Design the end segment of a motor-driven index finger. It presses small objects against a thumb and anchors the finger's cords. Datum: the axis of its only joint.

- The tip ends 21 mm from the axis. The joint bends 40°, shared equally with the segment before, which is 14.5 mm wide. Behind the hinge that segment reaches 1 mm past the axis, and stops this one when the joint is straight.
- A rubber hinge, 10 mm wide and 1.5 mm thick with 0.5 mm barbs, is bonded from 1.25 to 6.25 mm; its last 2.5 mm run full width.
- A closing cord arrives 1.7 mm in front of the axis, an opening cord 3.2 mm behind. Both are 0.7 mm and end in one barrel knot, 2.4 x 5.5 mm, which may pull 190 N toward the joint when the straight finger is forced back.
- A force film (5 x 0.3 mm) under a 5 x 1 mm pad sits 18.3 mm out and 4.5 mm toward the palm, tilted 40° from the palm side toward the tip. It takes 4 N. Its 0.8 mm lead arrives 1.1 mm toward the thumb.
- Yearly need: 50. Sweat and 60 °C.

The knot's 190 N is the hard load here, so the piece is printed solid in PETG. The knot lies in a 2.6 mm pocket that opens on the palm side, across the pull. It bears on the pocket's wall over 2.4 x 5.5 mm, less the mouths of two channels: 190 / 10.1 = 19 MPa. It can be tied outside and drawn in, and both cords reach it through 1.4 mm channels.

The hinge's full-width end blocks the middle of the slot, just where closing cord and lead come in. A groove in front of it lets both pass, and the lead then runs beside the knot to the pad.

The pad's seat is a 5.2 mm round recess sunk into the slope of the tip, at the 40° asked. A 6.5 mm dome closes the end.

The joint's face leans 20°, half the bend. The piece stands on its root, in 0.08 mm layers, because that face overhangs: each layer then reaches only 0.08 / tan 20° = 0.22 mm past the one below.

CAD program (CadQuery, mm):

```python
"""Index tip."""

import math
import cadquery as cq

PLAY = 0.2  # a side, between printed pieces
GAP = 1  # from a joint's axis to the faces beside its web
WEB_T, BARB, WEB_PLAY, LIP = 1.5, 0.5, 0.1, 0.3
BORE = 1.4  # the channels of tendons and leads
RETURN_Y = 3.2  # a tendon's opening strand crosses a joint RETURN_Y behind its web
CORD_D, KNOT_D, KNOT_L, KNOT_Y, KNOT_Z = 0.7, 2.4, 5.5, 2.9, 8.8  # the cord, its knot, and the floor of the knot's pocket under a fingertip
PAD_D = 5
PAD_TILT, PAD_BACK, PAD_Y = 40, 2.7, -4.5  # a finger's pad lies sunk in the slope of its tip, PAD_BACK from the end
REACH, WEB_W, FREE, EMBED, ARM, LEAD = 40, 10, 1.25, 5, 1.8, 1.1  # the end hinge
LENGTH, WIDTH, SIDE = 21, 17.5, 1  # side: where its sensor's lead runs
SEGMENT = [(0, 0.83, -7.8, 4.8, 2.2), (0.45, 0.81, -7.9, 4.5, 2.2), (1, 0.7, -7.3, 3, 2)]
DOME_L = 6.5


def running(steps):
    """The running totals of steps, from 0."""
    totals = [0]
    for step in steps:
        totals.append(totals[-1] + step)
    return totals


def last_before(spans, at):
    """The index of the last of the rising spans that isn't past a place."""
    return sum(span <= at for span in spans) - 1


def row_at(rows, at, spans):
    """The row at a place between the given ones, on curves that pass through them and never overshoot."""
    k = min(max(last_before(spans, at), 0), len(rows) - 2)
    rate = lambda i: [(b - a) / (spans[i + 1] - spans[i]) for a, b in zip(rows[i], rows[i + 1])]
    slope = lambda i: [2 * p * q / (p + q) if p * q > 0 else 0 for p, q in zip(rate(max(i - 1, 0)), rate(min(i, len(rows) - 2)))]
    h = spans[k + 1] - spans[k]
    t = (at - spans[k]) / h
    return [(1 + 2 * t) * (1 - t) ** 2 * a + t * (1 - t) ** 2 * h * p + t * t * (3 - 2 * t) * b + t * t * (t - 1) * h * q
            for a, b, p, q in zip(rows[k], rows[k + 1], slope(k), slope(k + 1))]


def spaced(rows, count):
    """Rows at even steps along the outline."""
    spans = running(math.hypot(b[0] - a[0], max(abs(v - u) for u, v in zip(a[1:5], b[1:5]))) for a, b in zip(rows, rows[1:]))
    return [row_at(rows, spans[-1] * k / (count - 1), spans) for k in range(count)]


def section(row, count, seam=90):
    """The outline of a row as one closed spline through count points."""
    z, x0, x1, y0, y1, front, back, mid = row
    fine = []
    for degrees in range(seam, seam + 361):
        c, s = math.cos(math.radians(degrees)), math.sin(math.radians(degrees))
        n, deep = (back, y1 - mid) if s > 0 else (front, mid - y0)
        r = (abs(c) ** n + abs(s) ** n) ** (-1 / n)
        fine.append(cq.Vector((x0 + x1) / 2 + (x1 - x0) / 2 * r * c, mid + deep * r * s, z))
    run = running((b - a).Length for a, b in zip(fine, fine[1:]))
    points = []
    for k in range(count):
        s = run[-1] * k / count
        i = last_before(run, s)
        points.append(fine[i] + (fine[i + 1] - fine[i]) * ((s - run[i]) / (run[i + 1] - run[i])))
    return cq.Wire.assembleEdges([cq.Edge.makeSpline(points, periodic=True, parameters=list(range(count + 1)))])


def channel(points, d, past=(1, 1)):
    """A round passage through points, run out past its ends."""
    points = [cq.Vector(p) for p in points]
    runs = [past[0], *[d / 4] * (len(points) - 2), past[1]]
    passage = cq.Workplane()
    for a, b, before, beyond in zip(points, points[1:], runs, runs[1:]):
        way = (b - a).normalized()
        plane = cq.Plane(origin=a - way * before, normal=way)
        passage = passage.add(cq.Workplane(plane).circle(d / 2).extrude(before + (b - a).Length + beyond))
    return passage.combine()


def tongue_edge():
    """One edge of a web's tongue, as (x, depth): a waist, a barb that catches behind a tooth of the slot, and a lead-in."""
    half = WEB_W / 2
    return [(half, 0), (half, EMBED / 6), (half - BARB, EMBED / 2), (half, EMBED / 2), (half, EMBED * 3 / 4), (half - BARB, EMBED)]


def both_edges(edge):
    return edge + [(-x, z) for x, z in edge[::-1]]


def web_slot():
    """The toothed slot that a web's bridge snaps into and is bonded in. The lips flare, to lead the tongue in and let the web bend clear of the bond."""
    edge = [(WEB_W / 2 + WEB_PLAY, GAP - PLAY), *((x + WEB_PLAY, FREE + depth) for x, depth in tongue_edge()[1:])]
    half = WEB_T / 2 + WEB_PLAY
    lips = [(half + LIP, GAP - PLAY), (half + LIP, GAP), (half, FREE)]
    slot = cq.Workplane("XZ").polyline(both_edges(edge)).close().extrude(half, both=True)
    return slot.intersect(cq.Workplane("YZ").polyline(both_edges(lips)).close().extrude(edge[0][0], both=True)) if False else slot.union(
        cq.Workplane("YZ").polyline(both_edges(lips)).close().extrude(edge[0][0], both=True)
    )


def segment_rows():
    """The segment's rows, with its dome."""
    length = LENGTH - DOME_L
    rows = [(s * length, -w * WIDTH / 2, w * WIDTH / 2, y0, y1, 2.1, back, 0.45 * y0 + 0.55 * y1) for s, w, y0, y1, back in SEGMENT]
    _, x0, x1, y0, y1, _, _, mid = rows[-1]
    for degrees in (20, 40, 60, 75, 86):
        out, rise, y = math.cos(math.radians(degrees)), math.sin(math.radians(degrees)), (y0 + y1) / 2
        rows.append((length + DOME_L * rise, x0 * out, x1 * out, y + (y0 - y) * out, y + (y1 - y) * out, 2, 2, y + (mid - y) * out))
    return spaced(rows, 16)


segment = cq.Workplane(obj=cq.Solid.makeLoft([section(row, 16, seam=180) for row in segment_rows()]))

# trimmed back from the joint: leaning in front of the web, and square behind it
lean = math.radians(REACH / 2)
k = math.tan(lean)
notch = (
    cq.Workplane("YZ")
    .polyline([(30, GAP), (-GAP / k, GAP), (-40, 40 * k), (-40, -30), (30, -30)])
    .close()
    .extrude(30, both=True)
)
segment = segment.cut(notch).cut(web_slot())

# the seat of the grip sensor and its pad, and the pocket of the tendon's knot
tilt = math.radians(PAD_TILT)
pad_place = cq.Plane(origin=(0, PAD_Y, LENGTH - PAD_BACK), xDir=(1, 0, 0), normal=(0, -math.cos(tilt), math.sin(tilt)))
segment = segment.cut(cq.Workplane(pad_place).circle((PAD_D + PLAY) / 2).extrude(5))
segment = segment.cut(cq.Workplane("XZ", origin=(0, KNOT_Y, KNOT_Z)).circle((KNOT_D + PLAY) / 2).extrude(15))

# past the bridge, strand and lead run in a groove of the slot
groove = cq.Workplane("XY").box(BORE + BORE / 2 - PLAY, ARM + PLAY, FREE + EMBED, centered=False)
segment = segment.cut(groove.translate((PLAY - BORE / 2, -ARM - PLAY, 0)))

# both strands end at the knot, and the lead passes beside it
knot_z = KNOT_Z - KNOT_D / 2
tendon = [(0, -ARM * math.cos(lean), max(GAP, ARM * math.sin(lean))), (0, KNOT_Y - KNOT_L + CORD_D, knot_z)]
lead = [(SIDE * LEAD, 0, GAP), (SIDE * 2.6, -3.8, 5), (SIDE * 2.8, -3.8, KNOT_Z + 2), pad_place.toWorldCoords((SIDE * 1.2, -0.8, 0))]
back = [(0, RETURN_Y, GAP), (0, KNOT_Y - CORD_D - PLAY, knot_z)]
segment = segment.cut(channel(tendon, BORE, (2, 1))).cut(channel(lead, BORE)).cut(channel(back, BORE))

result = segment
```
